Design the door that keeps the battery in a prosthetic hand. The wearer opens it with one thumb, without tools.

Datum: middle of the battery's rear face, x forward, y left, z up.

- Doorway: 18.6 mm wide, from y = −9 to 9.6, and 29.4 mm high. The case's rear face slants across it, from 5.2 mm behind the datum at the right to 2.1 mm at the left.
- Top: a lip above z = 14.7 has its front face at x = −1.5; left of y = 3.9 the face slants forward, to x = −1.0. Ahead of it is a space 12.8 mm wide and 4 mm high.
- Bottom: a 7.6 mm wide slot runs along the case's underside, whose outer face is at z = −20.5, and ends at x = 12. There a ledge slopes up from z = −19.5; it has its crest at z = −17.6 and its front edge at x = 15.1. Ahead of it the case's floor is at z = −18.7. A bridge crosses the slot from x = 6 to 9, with its underside at z = −18.5.

Spring contacts push the battery out with up to 6 N. Pockets and sleeves rub over the case. 100 a year.

One thumb must free the door, yet 6 N from behind must not. I make it in one piece, with a toe at the top and a springy latch below, so there is no hinge or screw to lose. It is printed in ABS on edge, so that the layers run along the latch and don't split when it bends.

The plate is 18.2 × 29 mm, and its outside follows the slanted case. The toe is 10 mm wide and stands 1.6 mm up behind the lip.

The latch is 7 mm wide and 1.2 mm thick, flush with the underside. Its 0.8 mm barb has a square face behind the ledge, so the battery's push can't cam it out. Two 0.3 mm ribs show the thumb where to press. The arm's inner face lies 0.8 mm from the bridge, which stops it before a hard press can overbend it.

The model, in CadQuery:

```python
"""Battery door."""

import cadquery as cq

FIT = 0.2  # room round what lies in a printed pocket
COLLAR_R = 20.5  # also half the case's height
CASE_IN_Y, CASE_OUT_Y = 16.5, 46.5
CASE_REAR_X = (-75, -70)  # at the barrel and at the outer face
CASE_EDGE_R = 3
CASE_ROOM_Y = 18.1
EAR_OUT_Z = 32
BAY_T = 18
BAY_LEAD_IN = 0.6
BATTERY_REAR_X = -69.5
BATTERY_Y = CASE_ROOM_Y + BAY_T / 2
DOOR_HALF, TOE_X, TOE_Y, TOE_H = 14.5, -70.9, (21, 31), 1.6
LATCH_W, LATCH_T, LATCH_END_X, LATCH_CATCH, LATCH_BARB = 7, 1.2, -57.5, (-54.4, -17.6), 0.8  # the catch: x and z of the ledge's crest
BAY_Y = (CASE_ROOM_Y, CASE_ROOM_Y + BAY_T)


def body_skin():
    """The battery case's outside round the door, with its lower rear edge rounded."""
    return (
        cq.Workplane("XY")
        .polyline([(CASE_REAR_X[0], CASE_IN_Y), (CASE_REAR_X[1], CASE_OUT_Y), (0, CASE_OUT_Y), (0, CASE_IN_Y)])
        .close()
        .extrude(COLLAR_R, both=True)
        .faces("<Z")
        .edges("<X")
        .fillet(CASE_EDGE_R)
    )


def across_door(points, y):
    """An outline of (x, z) between two values of y."""
    return cq.Workplane("XZ", origin=(0, y[1], 0)).polyline(points).close().extrude(y[1] - y[0])


DOORWAY_Y = (BAY_Y[0], BAY_Y[1] + BAY_LEAD_IN)
LATCH_Y = (BATTERY_Y - LATCH_W / 2, BATTERY_Y + LATCH_W / 2)


def make_battery_door():
    """It hooks behind the doorway's upper lip by a toe, and latches square behind the ledge in the case's underside.

    The axes run as in the brief, but its datum lies at (-69.5, 27.1, 0) here.

    A thumb presses the ribbed latch in with about 5 N, and the contacts swing the door open.
    """
    inner, rear, (catch_x, catch_z), arm_z = BATTERY_REAR_X, CASE_REAR_X[0] - 1, LATCH_CATCH, LATCH_T - COLLAR_R
    end_x, barb_x, neck_z = LATCH_END_X - 0.3, catch_x + FIT / 2, catch_z + 0.25
    door = across_door(
        [(rear, DOOR_HALF), (rear, -DOOR_HALF), (inner, 0.7 - DOOR_HALF), (inner, DOOR_HALF)],
        (DOORWAY_Y[0] + FIT, DOORWAY_Y[1] - FIT),
    )
    latch = across_door(
        [
            (rear, 0),
            (rear, -EAR_OUT_Z),
            (end_x, -EAR_OUT_Z),
            (end_x, arm_z - 0.1),
            (catch_x - 0.3, neck_z),
            (barb_x, neck_z),
            (barb_x, catch_z - LATCH_BARB),
            (barb_x + 0.8, catch_z - LATCH_BARB),
            (barb_x + 1.7, neck_z + 0.7),
            (barb_x + 1.7, neck_z + 1.5),
            (catch_x - 0.6, neck_z + 1.5),
            (end_x - 2, arm_z),
            (inner + 0.8, arm_z),
            (inner, arm_z + 0.8),
            (inner, 0),
        ],
        LATCH_Y,
    )
    toe = across_door(
        [
            (TOE_X, 0),
            (inner, 0),
            (inner, DOOR_HALF + TOE_H),
            (TOE_X + 0.4, DOOR_HALF + TOE_H),
            (TOE_X, DOOR_HALF + TOE_H - 0.4),
        ],
        TOE_Y,
    )
    ribs = (
        cq.Workplane("XY", origin=(0, BATTERY_Y, -COLLAR_R))
        .pushPoints([(end_x - 1.2, 0), (end_x - 3.6, 0)])
        .rect(1.2, LATCH_W)
        .extrude(-0.3)
    )
    return door.union(latch).intersect(body_skin()).union(toe).union(ribs).clean()


result = make_battery_door()
```
